A setting sleeve turns in the face of a lathe chuck. Three covers, one between each pair of jaws, have to keep it in and show its position. Angles are from the middle of the space between two jaws, radii from the chuck's axis.

- The cover lies in a seat 4 mm deep and 105 across, flush with the face. On both sides are jaw slots, 31 wide, at 60 degrees.
- The sleeve's front is 74.7 across. Just below the seat its rim widens, on three arcs, to a radius of 38.3 to 40.4.
- Two M4 threads wait at radius 47, 20 degrees either side.
- A mounting bolt's 17.5 mm counterbore, at radius 52.39, must stay open.
- The sleeve has 16 settings, 3.6 degrees apart, the first at -30 degrees.
- Chips and coolant sweep the face. The jaws' force does not reach the cover. 1,200 a year.

The cover only holds the sleeve against falling or being pushed out, so plain C45 is enough. It is milled from flat bar, engraved, ground on both faces to 4 mm and oiled.

Its inner edge is at radius 37.5. That leaves 0.15 mm to the sleeve's front and overlaps the wider rim by at least 0.8 mm, which is what keeps the sleeve in. The ends stand 0.2 mm back from the jaw slots, so a moving jaw cannot catch them. The outer edge has 0.1 mm of play in the seat.

The bolt's counterbore bites into the outer edge, and its rim is chamfered. Two countersunk M4 screws sit flush and leave nothing for chips to hang on.

Sixteen ticks are cut along the inner edge, next to the sleeve. Every fifth is 4 mm long and the others 2, so the user can count them.

CAD program (build123d, mm):

```python
"""Dial segment."""

import math
from build123d import *

JAWS = 3
SECTOR = 360 / JAWS
LEAD_IN = 0.5
TICK_W, TICK_DEPTH = 0.6, 0.28  # engraved with a 90 degree point
BODY_D = 175
BOLT_CIRCLE = 104.78
BOLT_BORE_D = 17.5
GUIDE_W = 31
DIAL_D, DIAL_BORE_D, DIAL_T, DIAL_GAP = 105, 75, 4, 0.1
DIAL_SCREW_R = 47
DIAL_SCREW_ANGLE = 20
DIAL_HOLE_D = 4.5
DIAL_SINK_D = 8.96
DIAL_FIRST, DIAL_STEP, DIAL_TICKS, DIAL_LONG, DIAL_SHORT = -30, 3.6, 16, 4, 2  # from the segment's middle


def polar(r, angle):
    return r * math.cos(math.radians(angle)), r * math.sin(math.radians(angle))


DOWN = (Align.CENTER, Align.CENTER, Align.MAX)
OUTWARD = (Align.MIN, Align.CENTER)


def tick(start, end, width=TICK_W):
    """The cutter for an engraved line in the plane z = 0."""
    start, end = Vector(start), Vector(end)
    with BuildPart(mode=Mode.PRIVATE) as cutter:
        with BuildSketch():
            with Locations((start + end) / 2):
                SlotCenterToCenter((end - start).length, width, rotation=Vector(1, 0).get_signed_angle(end - start, Vector(0, 0, 1)))
        extrude(amount=(TICK_W - width) / 2 - TICK_DEPTH, taper=45)
    return cutter.part


def dial_lines():
    r = DIAL_BORE_D / 2
    return [(polar(r - TICK_W, a), polar(r + (DIAL_SHORT if k % 5 else DIAL_LONG), a)) for k in range(DIAL_TICKS) for a in [DIAL_FIRST + k * DIAL_STEP]]


def dial_sketch():
    """A segment between two jaws, with its middle on +x; the bolt's counterbore bites into it."""
    with BuildSketch(mode=Mode.PRIVATE) as dial:
        Circle(DIAL_D / 2 - DIAL_GAP)
        Circle(DIAL_BORE_D / 2, mode=Mode.SUBTRACT)
        Polygon((0, 0), polar(BODY_D, -SECTOR / 2), polar(BODY_D, SECTOR / 2), align=None, mode=Mode.INTERSECT)
        with PolarLocations(0, 2, -SECTOR / 2, 2 * SECTOR):
            Rectangle(BODY_D, GUIDE_W + 4 * DIAL_GAP, align=OUTWARD, mode=Mode.SUBTRACT)
        with Locations((BOLT_CIRCLE / 2, 0)):
            Circle(BOLT_BORE_D / 2, mode=Mode.SUBTRACT)
    return dial.sketch


plan, lines = dial_sketch(), [tick(*line) for line in dial_lines()]
with BuildPart() as dial:
    with BuildSketch():
        add(plan)
    extrude(amount=-DIAL_T)
    with Locations((BOLT_CIRCLE / 2, 0)):
        Cone(BOLT_BORE_D / 2, BOLT_BORE_D / 2 + LEAD_IN, LEAD_IN, align=DOWN, mode=Mode.SUBTRACT)
    with Locations(polar(DIAL_SCREW_R, -DIAL_SCREW_ANGLE), polar(DIAL_SCREW_R, DIAL_SCREW_ANGLE)):
        CounterSinkHole(DIAL_HOLE_D / 2, DIAL_SINK_D / 2, counter_sink_angle=90)
    add(lines, mode=Mode.SUBTRACT)

result = dial.part
```
